Inside a slim mast a slide runs up and down; the needle it moves is outside. The part wanted here connects the two through a slot in the mast's side.

Datum: x from the mast's axis toward the needle, y to the rear, z from the middle of the slide's fixing screw.

- Slide: a face at x = 8 in a groove 9.1 mm wide and 1.5 deep, centred on y = 4, with one M3 thread at z = 0.
- Mast slot: 12.4 mm wide, centred on y = 4, 172 mm long. Its ends are the stops, and the stroke must be at least 160 mm.
- Needle: axis at x = 31.5, y = -6. Its plastic holder is 12 mm wide. A tongue of the holder, with its back at y = 1.5 and its top at z = -9, is fixed by an M3 screw from the front at x = 30.5, z = -14. A ledge of the holder pushes up at z = -20.
- Load: 86 N upward along the needle when the drive stalls.
- Solvent vapour and splashes; 150 a year.

One screw has to hold an arm that is loaded 23.5 mm from its seat. The bar is 11 mm high, so the screw sees about 86 x 23.5/5.5 = 367 N, which an M3 carries easily. The needle is also 10 mm to the side, and this twist of 0.9 N m goes into the slide's groove, which the 9 mm wide bar fits.

The height is a compromise with the stroke: 172 - 11 leaves 161 mm. In the slot the bar has 1.7 mm on each side. Bending beside the slide is 86 x 22/181 = 10 N/mm², so 6061-T6 is ample. The arm is profiled by milling, then drilled along the bar, with the screw's head sunk 5 mm into the end.

Outside the mast the bar turns down to z = -20, and its lower end takes the ledge's thrust, so the holder's screw does not. A recess 2 mm deep seats the tongue and keeps it from turning. Paint protects the aluminium. The bar's end in the groove, the recess and the M3 thread are masked, since a coat of 0.05 mm on each side would already fill the groove's 0.1 mm of play.

The model, in FreeCAD:

```python
"""Needle arm."""

import FreeCAD as App
import Part
from FreeCAD import Vector

CLEAR = {2: 2.4, 2.5: 2.9, 3: 3.4, 4: 4.5, 5: 5.5, 6: 6.6}
COUNTERBORE = {2: 4.3, 3: 6, 4: 8}
SCREW_Y = 4
BAR_X, BAR_W, BAR_H, DROP_X, DROP_Z = (8, 34), 9, 11, 22, -20  # needle arm: x from the mast's axis, z from the slide's screw
NEEDLE_X = 31.5
GRIP_W = 12
GRIP_Z = (-46, -9)
GRIP_BACK = 1.5
GRIP_SCREW = (30.5, -14)
X, Y = Vector(1, 0, 0), Vector(0, 1, 0)


def span(middle, size):
    return middle - size / 2, middle + size / 2


def block(x, y, z):
    """A box between limits."""
    return Part.makeBox(x[1] - x[0], y[1] - y[0], z[1] - z[0], Vector(x[0], y[0], z[0]))


def round_corner(shape, x, z, r):
    """Round the edge that runs along y through x, z."""
    edges = [e for e in shape.Edges
             if all(abs(v.X - x) < 1e-4 and abs(v.Z - z) < 1e-4 for v in e.Vertexes)]
    return shape.makeFillet(r, edges)


def drill(point, out, d, depth):
    """A hole into the face whose normal is out."""
    return Part.makeCylinder(d / 2, depth, point, out * -1)


y = span(SCREW_Y, BAR_W)
outline = [(BAR_X[0], BAR_H / 2, 0), (BAR_X[0], -BAR_H / 2, 0), (DROP_X, -BAR_H / 2, 2.2), (DROP_X, DROP_Z, 1), (BAR_X[1], DROP_Z, 1), (BAR_X[1], BAR_H / 2, 1)]
points = [Vector(u, y[0], v) for u, v, r in outline]
part = Part.Face(Part.makePolygon(points + points[:1])).extrude(Y * BAR_W)
for u, v, r in outline:
    if r:
        part = round_corner(part, u, v, r)

seat = block((NEEDLE_X - GRIP_W / 2, BAR_X[1] + 10), (y[0], GRIP_BACK), (DROP_Z - 10, GRIP_Z[1] + 2.5))  # seat of the holder
seat = round_corner(seat, NEEDLE_X - GRIP_W / 2, GRIP_Z[1] + 2.5, 2.2)
part = part.cut(seat)
part = part.cut(drill(Vector(BAR_X[1], SCREW_Y, 0), X, CLEAR[3], BAR_X[1] - BAR_X[0]))
part = part.cut(drill(Vector(BAR_X[1], SCREW_Y, 0), X, COUNTERBORE[3], 5))
part = part.cut(drill(Vector(GRIP_SCREW[0], y[1], GRIP_SCREW[1]), Y, 3, BAR_W))  # tapped hole at the major diameter

result = part
Part.show(result)
```
